Joins a mower's gearmotor, wheel shaft and chassis. Datum: the chassis' mounting face, z outward along the axle, in mm.
- Chassis: a 57 bore whose mouth holds a 2.5 O-ring; screw holes for 4.2 at (±34, ±24).
- Gearmotor: face at z -11, flange 55, pilot 25 x 2. Six 3.2 holes on a 24.3 radius, three for 2.9 screws and three free. Peak torque 4.5 N m. The pilot alone must centre it.
- Shaft bearings 12 x 24 x 6 at z -2 to 4 and 10 to 16, the first fitted from inside, the second from outside.
- Shaft seal 28 x 7 at z 20 to 27.
- The wheel's hub begins at z 30; the wheel's middle is at z 50 and takes 140 N in a knock.
- Rain and mud outside, dry inside.
- 120,000 a year.

One moulding holds motor, bearings and seal on one axis. PBT-GF30 takes up little water, so the bearing seats keep their size outdoors. They are reamed to 23.9 mm, 0.1 under the bearing, to keep their grip.

In a knock the outer bearing takes 140 × 49 / 12 = 570 N. On a seat 24 wide and 4.6 long that is about 5 MPa. A lip between the seats stops both bearings, and each goes in from its own side.

A 56.6 mm spigot enters the chassis and carries the O-ring. The motor's pilot sits in a 25.1 mm bore. Three 2.9 mm pegs in the flange's free holes take the torque with 0.3 mm of play, so they can't fight the pilot. If one peg takes it all, it sees 4,500 / 24.3 = 185 N, or 28 MPa in shear.

The outer boss ends at z 27, 3 mm short of the hub, and six gussets tie it to the 3 mm flange.

The part in CadQuery (millimetres):

```python
"""Motor housing."""

from math import cos, radians, sin, tan
import cadquery as cq


def ring_of(r, count, first=0):
    angles = [radians(first + 360 * k / count) for k in range(count)]
    return [(r * cos(a), r * sin(a)) for a in angles]


LEAD_IN = 0.6
PILOT = {2.9: 2.3, 3.5: 2.8, 4.2: 3.4}  # for the thread-forming screws
WALL = 3
LAND, SEAT_GRIP = 4.6, 0.1  # of a bearing seat, which is reamed so much under size that it still grips wet and warm
COVE, SMALL_COVE = 1.5, 1  # in the inside corners of the mouldings; the small one where a seal or a tight corner leaves no more room
PAD_BORE = 57
SPIGOT = 11
PAD_SCREWS = [(i * 34, j * 24) for i in (1, -1) for j in (1, -1)]
GEARMOTOR_PILOT = (25, 2)
GEARMOTOR_SCREWS = ring_of(24.3, 3, 90)
GEARMOTOR_PEGS = ring_of(24.3, 3, 30)
GEARMOTOR_HOLE, PEG_PLAY = 3.2, 0.3  # in its flange; the pegs have play, so that the pilot alone centres it
AXLE_BEARING = (12, 15.8, 24, 6)
AXLE_BEARINGS_Z = (-2, 10)
AXLE_SEAL_Z = 20
SEAL_D, SEAL_WIDTH = 28, 7


def seat_floor(seat, lip, z, way):
    """From the corner of a reamed bearing seat to its lip; inside a ledge, the shoulder slopes that way at the drill's point angle"""
    ledge = seat - 0.25
    return [(seat, z), (ledge, z), (lip, z + way * (ledge - lip) * tan(radians(31)))]


def spun(profile):
    """The solid that a profile of (radius, z) sweeps about z."""
    return cq.Workplane("XZ").polyline(profile).close().revolve(360, (0, 0), (0, 1))


def peg(d, start, end, draft=0.75):
    return spun([(0, start), (d / 2, start), (d / 2 - abs(end - start) * tan(radians(draft)), end), (0, end)])


def led_in(d, mouth, end, draft):
    """A hole with a chamfer at its mouth."""
    way = 1 if end > mouth else -1
    return spun([(0, mouth), (d / 2 + LEAD_IN, mouth), (d / 2, mouth + way * LEAD_IN), (d / 2 - abs(end - mouth) * tan(radians(draft)), end), (0, end)])


def pegs(points, d, start, end, draft=0.75):
    solid = peg(d, start, end, draft).val()
    return cq.Workplane("XY").pushPoints(points).eachpoint(lambda loc: solid.moved(loc))


def gusset(profile, thick):
    """A radial rib with draft, from its profile of (radius, z), which begins at the root."""
    root, top = profile[0][1], profile[-1][1]
    drafted = cq.Workplane("XY").workplane(offset=root).rect(200, thick).extrude(top - root, taper=0.75)
    return cq.Workplane("XZ").polyline(profile).close().extrude(thick, both=True).intersect(drafted)


def circles_at(z):
    """Selects the full circles about the axis at that height."""
    return cq.selectors.BoxSelector((-1, -1, z - 0.1), (1, 1, z + 0.1))


seat, spigot, (inner, outer), width = AXLE_BEARING[2] / 2 - SEAT_GRIP / 2, PAD_BORE / 2 - 0.2, AXLE_BEARINGS_Z, AXLE_BEARING[3]
end, gland = AXLE_SEAL_Z + SEAL_WIDTH, SEAL_D / 2 - 0.1
bore = [
    (seat + 0.4, inner),
    (seat, inner + width - LAND),
    *seat_floor(seat, 10.7, inner + width, 1),
    *seat_floor(seat, 10.9, outer, -1)[::-1],
    (seat, outer + LAND),
    (seat + 0.4, outer + width - 0.8),
    (gland - 0.7, outer + width - 0.8),
    (gland - 0.6, AXLE_SEAL_Z),
]

plate = cq.Sketch().rect(82, 66).vertices().fillet(9)
housing = cq.Workplane("XY").placeSketch(plate).extrude(WALL, taper=1)
housing = housing.union(
    spun([(spigot - 2.8, 0), (spigot, 0), (spigot, -3.4), (spigot - 0.15, -SPIGOT + 0.6), (spigot - 0.7, -SPIGOT), (spigot - 2.6, -SPIGOT)])
)
housing = housing.union(peg(SEAL_D + 6, WALL, end, 1.2))
housing = housing.edges(circles_at(WALL)).fillet(COVE)

# The gear motor's pilot centres it on the bearings' own core, and three pegs take its torque
housing = housing.union(peg(30.2, 0, -SPIGOT))
housing = housing.edges(circles_at(0)).fillet(SMALL_COVE)
housing = housing.union(pegs(GEARMOTOR_SCREWS, 6.2, 0, -SPIGOT))
bar = (
    cq.Workplane("XY")
    .center((14 + spigot - 1) / 2, 0)
    .rect(spigot - 1 - 14, 3.6)
    .extrude(SPIGOT, taper=0.75)
    .mirror("XY")
)
for k in range(3):
    housing = housing.union(bar.rotate((0, 0, 0), (0, 0, 1), 30 + 120 * k))
housing = housing.union(pegs(GEARMOTOR_PEGS, GEARMOTOR_HOLE - PEG_PLAY, -SPIGOT, -SPIGOT - 2.5, 1.5))
rib = gusset([(14, 2), (31, 2), (31, 4), (14, end - 3)], 2.2)
for k in range(6):
    housing = housing.union(rib.rotate((0, 0, 0), (0, 0, 1), 60 * k))

housing = housing.cut(
    spun([(0, inner), *bore, (gland, AXLE_SEAL_Z), (gland + 0.06, end - 1), (gland + 0.5, end), (0, end)])
)
housing = housing.cut(led_in(GEARMOTOR_PILOT[0] + 0.1, -SPIGOT, inner, 0.6))
housing = housing.cut(pegs(GEARMOTOR_SCREWS, PILOT[2.9], -SPIGOT, 0, 0.6))
housing = housing.cut(pegs(PAD_SCREWS, 4.6, WALL, 0, 0.6))

result = housing
```
